Inside a 120 Nm joint drive one part has to hold ring gear, stator and rotor bearing on a common axis. Depths run backward from the inside of the housing's front wall, to which it is fixed.

- Housing: six M4 screws from the front and three hardened 4 mm dowels, all on an 85 circle.
- Ring gear: 66 outside, 1.8 to 18.1 deep, with four round keys of 3.2 radius that stand out 1.2 and end 7.8 deep. This part must press it forward, as it clamps the output bearing's outer ring.
- Output bearing: its outer ring, 66 outside, stands out of the wall into this part's bore, to 1.5 deep. A shim, nominally 0.3, fills the room between it and the ring gear.
- Planet carrier: turns inside, back to 20.6 deep.
- Stator: bore 70, iron from 9.5 to 25.5 deep, windings 2.5 longer at each end. Keep 1.5 of air to them.
- Rotor bearing: 19 outside, 5 wide, rear face 28.5 deep.

The housing takes the full 120 Nm through it. The drive runs warm. 400 a year.

Three seats on one axis suggest one turned piece, with ears and keyways milled afterward. The walls are thin, so it is 7075-T6.

The ring gear fits a 66 mm bore and the stator a 69.94 mm spigot round it, which leaves about 2 mm between them. The keyways therefore stop 8 mm deep, in the thicker front, where the sleeve is 73 mm across. The bore's floor stands 0.03 mm forward of the gear's nominal back, and that nip clamps the bearing ring. The tolerances of housing, bearing and gear add up to more than 0.03 mm, so the shim is chosen for each drive from its measured stack.

The ears are 5.5 mm thick and end 1.5 mm before the windings. They hold M4 threads, so the screw heads lie in the front of the housing wall, far from the copper. The dowels take the torque: 120 / (3 x 0.0425) = 941 N each, 75 MPa in shear.

Behind the planet carrier, 0.4 mm clear of it, a 1.5 mm web closes in to a 23 mm boss. The rotor bearing slides into a 19.02 mm seat there.

CAD program (build123d, mm):

```python
"""Drive A stator carrier. Screwed and pinned to the front wall: it carries ring gear, stator and rotor, and presses the roller bearing's outer ring through the ring gear.

z = 0 is the housing's mounting face, 5 in front of the inside of its wall, and the output points to +z."""

import cmath
import math
from collections import namedtuple
from build123d import *

CLEAR = {2.5: 2.9, 3: 3.4, 4: 4.5, 5: 5.5, 6: 6.6}
SLIP = 0.03
BOND = 0.06
HARD_DOWEL = (4, 10)                     # hardened, where it carries a joint's torque
SEAT_FIT = 0.01
SEAT_SLIP = 0.02                         # the rotor's bearings are pressed on their shafts only, and slide into their seats with retaining compound
BEARINGS = {"683": (3, 7, 3), "684": (4, 9, 4), "688": (8, 16, 5), "6800": (10, 19, 5), "6804": (20, 32, 7)}
SMALL_CORNER = 3.2
Drive = namedtuple("Drive", "name body rim length cover bore circle screw nose wall roller gear out_circle out_screw "
                            "teeth module face stator ears rotor_bearing sun_bearing socket phases rated peak rpm")
Phases = namedtuple("Phases", "name width thick length pin pitch amps")
LARGE_SOCKET = Phases("Large phase socket", 16, 5.2, 14, 3.5, 5.4, 60)
DRIVE_A = Drive("A", 120, 120, 50, 10, 104, 112, 4, 76, 5, (50, 66, 8), 66, 36, 5, (12, 42, 96), 0.6, 14, (70, 96, 16, 2.5), (85, 4, 8), "6800", "684", 32, LARGE_SOCKET, 40, 120, 167)
LIP = 1.5
SHOULDER_STEP = 4                        # the shoulder's bore behind the ring gear is so much narrower than the gear's seat
EAR_ANGLES = (45, 135, -135, -45)
OUT_ANGLES = range(30, 390, 60)
POST_ANGLES = (0, 120, 240)
PLANET_PLAY = 0.3
FLANGE_SHORT, NIP = 0.1, 0.03            # by these the screws clamp the roller bearing's inner and outer ring
SHIM = 0.3                               # behind that outer ring; chosen for each drive, in steps of 0.02, so that the measured stack has the nip
KEY_D, KEY_HEIGHT = 6.4, 1.2             # four round keys on the ring gear
WINDING_GAP = 1.5
BELOW = (Align.CENTER, Align.CENTER, Align.MAX)
CUT = Mode.SUBTRACT
VIEWS = {"x": (Plane.YZ, (1, 0, 0)), "y": (Plane.XZ, (0, 1, 0)), "z": (Plane.XY, (0, 0, 1))}


def polar(r, angle, centre=(0, 0)):
    return centre[0] + r * math.cos(math.radians(angle)), centre[1] + r * math.sin(math.radians(angle))


def circle_of(d, angles):
    return [polar(d / 2, a) for a in angles]


def outline(*corners):
    """A polygon; a third number rounds that corner."""
    area = sum(a[0] * b[1] - b[0] * a[1] for a, b in zip(corners, corners[1:] + corners[:1]))
    with BuildSketch() as sketch:
        Polygon(*[c[:2] for c in (corners if area > 0 else corners[::-1])], align=None)
        for u, v, *radius in corners:
            if radius:
                fillet(sketch.vertices().sort_by_distance((u, v, 0))[0], radius[0])
    return sketch.sketch


def disc(d, at=(0, 0)):
    with BuildSketch() as sketch, Locations(at):
        Circle(d / 2)
    return sketch.sketch


def bar(a, b, width):
    with BuildSketch() as sketch:
        SlotArc(Edge.make_line(a, b), width)
    return sketch.sketch


def track(a, m, b):
    """The line or arc through three points (complex numbers), as t -> (point, normal to its left), and q -> distance."""
    sweep = 2 * cmath.phase((b - m) / (m - a))
    if abs(sweep) < 2e-3:
        return lambda t: (a + (b - a) * t, 1j * (b - a) / abs(b - a)), lambda q: abs(a + (b - a) * min(max(((q - a) / (b - a)).real, 0), 1) - q)
    centre = (a * cmath.exp(1j * sweep) - b) / (cmath.exp(1j * sweep) - 1)
    spoke = a - centre
    return (lambda t: (centre + spoke * cmath.exp(1j * sweep * t), -math.copysign(1, sweep) * spoke / abs(spoke) * cmath.exp(1j * sweep * t)),
            lambda q: abs(abs(q - centre) - abs(spoke)) if 0 <= cmath.phase((q - centre) / spoke) / sweep <= 1 else min(abs(q - a), abs(q - b)))


def tracks(wire, counter_clockwise):
    """A closed wire as lines and arcs in running order, with a fan of normals at each corner that turns right."""
    loose = []
    for edge in wire.edges():
        count = 1 if edge.geom_type == GeomType.LINE else math.ceil(edge.length / (2 * edge.radius if edge.geom_type == GeomType.CIRCLE else 30))
        points = [complex(p.X, p.Y) for p in edge.positions([k / (2 * count) for k in range(2 * count + 1)])]
        loose += [points[k:k + 3] for k in range(0, 2 * count, 2) if edge.length > 1e-3]
    chain = [loose.pop()]
    while loose:
        k, way = min(((k, way) for k in range(len(loose)) for way in (1, -1)), key=lambda kw: abs(loose[kw[0]][::kw[1]][0] - chain[-1][2]))
        chain.append(loose.pop(k)[::way])
    if (sum((a.conjugate() * m + m.conjugate() * b).imag for a, m, b in chain) > 0) != counter_clockwise:
        chain = [three[::-1] for three in chain[::-1]]
    chain, out = [track(*three) for three in chain], []
    for (spot, gap), (following, _) in zip(chain, chain[1:] + chain[:1]):
        (corner, normal), turn = spot(1), cmath.phase(following(0)[1] / spot(1)[1])
        out.append((spot, gap))
        if turn < -1e-4:
            out.append((lambda t, p=corner, n=normal, a=turn: (p, n * cmath.exp(1j * a * t)), None))
    return out


def eased(shape, radius, pocket=True, wall=0):
    """What a cutter of that radius clears of a pocket, leaving a wall; or what it leaves of an outline."""
    edges = [t for face in shape.faces() for k, wire in enumerate([face.outer_wire(), *face.inner_wires()]) for t in tracks(wire, pocket == (k == 0))]
    reach, runs = radius + wall, []

    def at(spot, t, off):
        point, normal = spot(t)
        return point + normal * off

    def free(spot, t):
        centre = at(spot, t, reach)
        return all(gap(centre) > reach - 1e-10 for _, gap in edges if gap)

    for spot, _ in edges:       # the stretches that the cutter can touch
        count = 4 + int(abs(at(spot, 0, reach) - at(spot, 1, reach)))
        marks, was = [], False
        for k in range(count + 1):
            if free(spot, k / count) != was:
                lo, hi = max(k - 1, 0) / count, k / count
                for _ in range(40 * bool(k)):
                    lo, hi = ((lo + hi) / 2, hi) if free(spot, (lo + hi) / 2) == was else (lo, (lo + hi) / 2)
                marks, was = marks + [hi], not was
        marks += [1] * was
        runs += [(spot, t0, t1) for t0, t1 in zip(marks[::2], marks[1::2]) if abs(at(spot, t0, reach) - at(spot, t1, reach)) > 0.05]
    loops = []
    while runs:                 # joined by arcs of the cutter's own radius
        loop = [runs.pop()]
        while (near := min(runs + loop[:1], key=lambda run: abs(at(run[0], run[1], reach) - at(loop[-1][0], loop[-1][2], reach)))) is not loop[0]:
            loop.append(runs.pop(runs.index(near)))
        bows = []
        for (spot, t0, t1), (following, u0, _) in zip(loop, loop[1:] + loop[:1]):
            end, centre = at(spot, t1, wall), at(spot, t1, reach)
            turn = cmath.phase(following(u0)[1] / spot(t1)[1])
            bows += [(at(spot, (t0 + t1) / 2, wall), end), (centre + (end - centre) * cmath.exp(0.5j * (turn + 2 * math.pi * (turn < -1))), at(following, u0, wall))]
        bows = [bow for bow, before in zip(bows, bows[-1:] + bows) if abs(bow[1] - before[1]) > 0.03]
        threes = [(before[1], *bow) for bow, before in zip(bows, bows[-1:] + bows)]
        wire = Wire([Edge.make_three_point_arc(*[(p.real, p.imag) for p in (a, m, b)]) if abs(((m - a) / (b - a)).imag * abs(b - a)) > 1e-4 else
                     Edge.make_line((a.real, a.imag), (b.real, b.imag)) for a, m, b in threes])
        loops.append(((sum((a.conjugate() * m + m.conjugate() * b).imag for a, m, b in threes) > 0) == pocket, wire))
    islands = [wire for outer, wire in loops if not outer]
    faces = [Face(wire, [w for w in islands if Face(wire).is_inside(w.position_at(0))]) for outer, wire in loops if outer]
    return Sketch([face if face.normal_at().Z > 0 else -face for face in faces])


def laid(axis, shape, at):
    """A sketch in the side (x), front (y) or top (z) view, moved along that axis."""
    plane, way = VIEWS[axis]
    return Pos(Vector(way) * at) * (plane * shape)


def slab(axis, shape, start, end, mode=Mode.ADD):
    extrude(laid(axis, shape, start), amount=abs(end - start), dir=Vector(VIEWS[axis][1]) * math.copysign(1, end - start), mode=mode)


def turned(profile, mode=Mode.ADD):
    revolve(Plane.XZ * outline(*profile), Axis.Z, mode=mode)


def seat(axis, at, spot=(0, 0), out=1, across=None):
    """A frame on a face that looks along +axis or -axis."""
    plane, way = VIEWS[axis]
    return Plane(plane.from_local_coords(spot) + Vector(way) * at, across or plane.x_dir, Vector(way) * out)


def seats(axis, at, spots, out=1):
    return [seat(axis, at, spot, out) for spot in spots]


def holes(planes, d, depth):
    with Locations(*planes):
        Cylinder(d / 2, depth, align=BELOW, mode=CUT)


Levels = namedtuple("Levels", "roller flange planets carrier ears keys back stack cup rotor hub encoder rear")


def levels(drive):
    """Rear faces of a drive's inner parts, from the output backward; stack is the front of the stator's iron."""
    (*_, length, turns), plate = drive.stator, drive.screw / 2
    roller, rear = LIP - drive.roller[2], drive.cover - drive.length
    planets = roller - plate - PLANET_PLAY - drive.face
    carrier = planets - PLANET_PLAY - plate - 0.5
    back, web = carrier - 1.9, carrier - 1.2 - BEARINGS[drive.rotor_bearing][2]
    if nested(drive):
        ears = min(-10.5, roller - 3.5)
        stack = ears - WINDING_GAP - turns
        keys, cup = stack + 1.5, min(web, stack - length - turns - 0.5)
    else:
        ears, stack = -drive.wall - 3, back - 0.5 - turns
        keys, cup = ears + 0.5, stack - length - turns
    return Levels(*[round(z, 2) for z in (roller, roller + FLANGE_SHORT, planets, carrier, ears, keys, back, stack, cup, cup - 0.8, cup - 1.3 - plate, rear + 3.2, rear)])


def nested(drive):
    """Whether the reducer lies in the stator's bore, as it does here; in a smaller drive it lies in front of the stator."""
    return drive.stator[0] > drive.gear


def sleeve_d(drive):
    return drive.stator[0] + 3 if nested(drive) else drive.gear + 2.5


def collared(drive):
    """Whether the roller bearing is wider than the ring gear, so that the stator carrier has a collar round it."""
    return drive.roller[1] > drive.gear


def ear_spots(drive):
    return circle_of(drive.ears[0], OUT_ANGLES if drive.screw > 3 else EAR_ANGLES)


def dowel_spots(drive):
    """The hardened dowels that take the torque of ring gear and stator into the housing, 75 MPa in shear."""
    return circle_of(drive.ears[0], POST_ANGLES if drive.screw > 3 else [0] * nested(drive))


def keys(drive, play=0):
    return [disc(KEY_D - play, spot) for spot in circle_of(drive.gear + 2 * KEY_HEIGHT - KEY_D, EAR_ANGLES)]


def stator_carrier_profile(drive):
    z, seat_r, gear_r, sleeve = levels(drive), (drive.roller[1] - SEAT_FIT) / 2, (drive.gear - SEAT_FIT) / 2, sleeve_d(drive) / 2
    bore, d, width = BEARINGS[drive.rotor_bearing]
    cup_r, spigot, ears = (d + SEAT_SLIP) / 2, (drive.stator[0] - BOND) / 2, (drive.ears[0] + drive.ears[2]) / 2
    shoulder, step = gear_r - SHOULDER_STEP / 2, drive.stator[0] / 2 + 1.5
    floor, ledge = z.planets - PLANET_PLAY + NIP * (not collared(drive)), z.roller - SHIM + NIP
    outside = ([(sleeve, z.stack), (spigot, z.stack), (spigot, z.back + 0.3), (spigot - 0.3, z.back), (d / 2 + 2, z.back), (d / 2 + 2, z.cup)] if nested(drive) else
               [(sleeve, z.back), (step, z.back), (step, z.stack), (spigot, z.stack), (spigot, z.cup + 0.3), (spigot - 0.3, z.cup)])
    collar = [(gear_r, ledge - 0.3), (gear_r + 0.3, ledge), (seat_r, ledge)] * collared(drive)
    return [(seat_r + 0.3, -drive.wall), (ears, -drive.wall), (ears, z.ears), (sleeve, z.ears), *outside,
            (d / 2 + 0.3, z.cup), (cup_r, z.cup + 0.3), (cup_r, z.cup + width), (d / 2 - 1, z.cup + width), (d / 2 - 1, z.carrier - 0.4),
            (shoulder, z.carrier - 0.4), (shoulder, floor), (gear_r, floor), *collar, (seat_r, -drive.wall - 0.3)]


drive = DRIVE_A

z, (_, m, width) = levels(drive), drive.ears
shape = disc(drive.roller[1] + SHOULDER_STEP if collared(drive) else sleeve_d(drive))
for spot in ear_spots(drive) + dowel_spots(drive):
    shape += bar((0, 0), spot, width - 0.2)
with BuildPart() as carrier:
    turned(stator_carrier_profile(drive))
    slab("z", disc(drive.rim) - eased(shape, SMALL_CORNER, pocket=False), z.ears, -drive.wall, CUT)
    for key in keys(drive):
        slab("z", key, z.keys, -drive.wall, CUT)
    holes(seats("z", -drive.wall, ear_spots(drive)), m if nested(drive) else CLEAR[m], -drive.wall - z.ears)
    for plane in seats("z", -drive.wall, dowel_spots(drive)):
        holes([plane], HARD_DOWEL[0] + SLIP, -drive.wall - z.ears)

result = carrier.part
```
